In an arm-support vest, the last upright pivot before the shoulder joins a link to a barrel below it, and this piece is its axle. Heights count from the top face of the upper bearing. Two ball bearings, 12 mm bore and 6 mm wide, occupy 0 to -6 and -25.5 to -31.5 mm, with a spacer between their inner rings, which are 15.8 mm across. The link's foot has a 13 mm bore from +2 to +26.5 mm, with a 17 mm recess below it, and a 3 mm cross pin at +18 mm. An M5 screw, 10 mm long, and a 1 mm washer close the stack from below. The pivot swings freely under a bending moment of 25 N m; 300 are made a year.

Bending governs, and it peaks beside the flange between link and bearings. I turn the pin from 42CrMo4 and grind the journal to 11.99 mm, a sliding fit in the bearings.

An undercut 0.3 mm deep on each side of the flange lets the neighbouring faces seat squarely. At the 11.4 mm root, 25 N m gives 25,000 / 145 = 172 MPa before the notch effect, which suits this steel. The flange is 2 mm thick and 15.6 mm across where it meets the inner ring, so it stays off the seal.

The journal ends at -31.3 mm, 0.2 mm short of the lower bearing's face. The washer therefore clamps the rings, not the pin. The 12.96 mm shank leaves a film for adhesive, and its 3.2 mm cross hole lets the pin be turned until the cross pin passes. An 8 mm bore from the top saves weight and stops well above the flange.

The model, in build123d:

```python
"""Top pin."""

import math
from build123d import *

COARSE = {3: 0.5, 4: 0.7, 5: 0.8, 8: 1.25}
END_THREAD = (13, 11)
TOP_SHORT = 14  # the third pivot bears least, and is so much shorter
PIVOT_BEARING = (12, 15.8, 24, 6)  # 6901-2RS: bore, inner ring, outside, width
BEARING_SPAN = 39.5
PIN_SEAT, PIN_SHANK_D, PIN_SHANK_L, CROSS_PIN_Z, CROSS_PIN_D = 2, 13, 24, 18, 3
PIN_RELIEF = (0.6, 0.3)  # undercuts DIN 509 E at the flange, radius and depth: 25 N m give 172 MPa there, 303 with the notch, in steel of 1250
PIN_HOLLOW = (8, 12)
MAIN_BEARING = (15, 19.2, 28, 7)  # 6902-2RS


def outline(corners, inset=0):
    """A flat face through corners (x, y, radius), set in by inset all round. A radius shrinks to what its sides allow."""
    points = [Vector(c[0], c[1]) for c in corners]
    sides = [b - a for a, b in zip(points, points[1:] + points[:1])]
    ways = [side.normalized() for side in sides]
    turns = [math.atan2(ways[i - 1].cross(way).Z, ways[i - 1].dot(way)) for i, way in enumerate(ways)]
    legs = [(c[2] if len(c) > 2 else 0) * math.tan(abs(turn) / 2) for c, turn in zip(corners, turns)]
    room = [min(1, (side.length - 0.5) / max(a + b, 1e-6)) for side, a, b in zip(sides, legs, legs[1:] + legs[:1])]
    left, runs = math.copysign(1, sum(turns)) * inset, []
    for i, (point, turn) in enumerate(zip(points, turns)):
        before, after = ways[i - 1], ways[i]
        point = point + Vector(0, 0, 1).cross(before + after).normalized() * (left / math.cos(turn / 2))
        leg = legs[i] * min(room[i - 1], room[i]) - left * math.tan(turn / 2)
        if legs[i] and leg > 0.1:
            crown = point + (after - before).normalized() * (leg * math.tan(abs(turn) / 4))
            runs.append((point - before * leg, crown, point + after * leg))
        else:
            runs.append((point,))
    with BuildSketch() as flat:
        with BuildLine():
            for run, following in zip(runs, runs[1:] + runs[:1]):
                if len(run) > 1:
                    ThreePointArc(*run)
                Line(run[-1], following[0])
        make_face()
    face = flat.face()
    return face if face.normal_at().Z > 0 else -face


def half_section(corners):
    """A turned piece's section, from corners (radius, z)."""
    return Plane.XZ * outline(corners)


def shortened(corners, by):
    """A pivot's section with its lower end drawn up."""
    return [(r, z + by * (z <= -BEARING_SPAN), *radius) for r, z, *radius in corners]


def drilled(d, depth, tap=0, thread=0):
    """The room of a blind hole down from z = 0, with the drill's point, tapped or reamed to a larger size at its mouth."""
    mouth = [(d / 2, -thread), (tap / 2, -thread), (tap / 2, 0)] if tap else [(d / 2, 0)]
    return Solid.revolve(half_section([(0, 0), (0, -depth - 0.3 * d), (d / 2, -depth), *mouth]), 360, Axis.Z)


def tapped(size, depth, thread):
    return drilled(size - COARSE[size], depth, size, thread)


FRONT = Rot(90, 0, 0)
OVER = Rot(180, 0, 0)
FOOT_PIN = Pos(0, 0, CROSS_PIN_Z) * FRONT
PIN_END, PIN_TOP, SHANK_R = 0.2 - BEARING_SPAN - PIVOT_BEARING[3], PIN_SEAT + PIN_SHANK_L, PIN_SHANK_D / 2 - 0.02
PIN_R, SHAFT_R = ((bearing[0] - 0.01) / 2 for bearing in (PIVOT_BEARING, MAIN_BEARING))  # ground to g6
UNDERCUT = [(0, 2.5), (PIN_RELIEF[1], 1.4), (PIN_RELIEF[1], 0, PIN_RELIEF[0])]  # depth, and distance from the flange


def pivot_section(short, undercut=UNDERCUT):
    journal = [(0, PIN_END), (5.5, PIN_END), (PIN_R, PIN_END + 0.5), *[(PIN_R - deep, -z, *r) for deep, z, *r in undercut]]
    shank = [*[(SHANK_R - deep, PIN_SEAT + z, *r) for deep, z, *r in undercut[::-1]], (SHANK_R, PIN_TOP - 1), (6.1, PIN_TOP), (0, PIN_TOP)]
    return shortened([*journal, (7.8, 0), (7.8, 0.5), (8.2, 0.9), (8.2, PIN_SEAT), *shank], short)


short = TOP_SHORT

thread, hollow = tapped(5, *END_THREAD), drilled(PIN_HOLLOW[0], PIN_TOP - PIN_HOLLOW[1])
with BuildPart() as pin:
    revolve(half_section(pivot_section(short)), Axis.Z)
    with Locations((0, 0, PIN_TOP)):
        add(hollow, mode=Mode.SUBTRACT)
    with Locations(Pos(0, 0, PIN_END + short) * OVER):
        add(thread, mode=Mode.SUBTRACT)
    with Locations(FOOT_PIN):  # the shank slips in on its adhesive, and is turned until the cross pin passes
        Hole((CROSS_PIN_D + 0.2) / 2)

result = pin.part
```
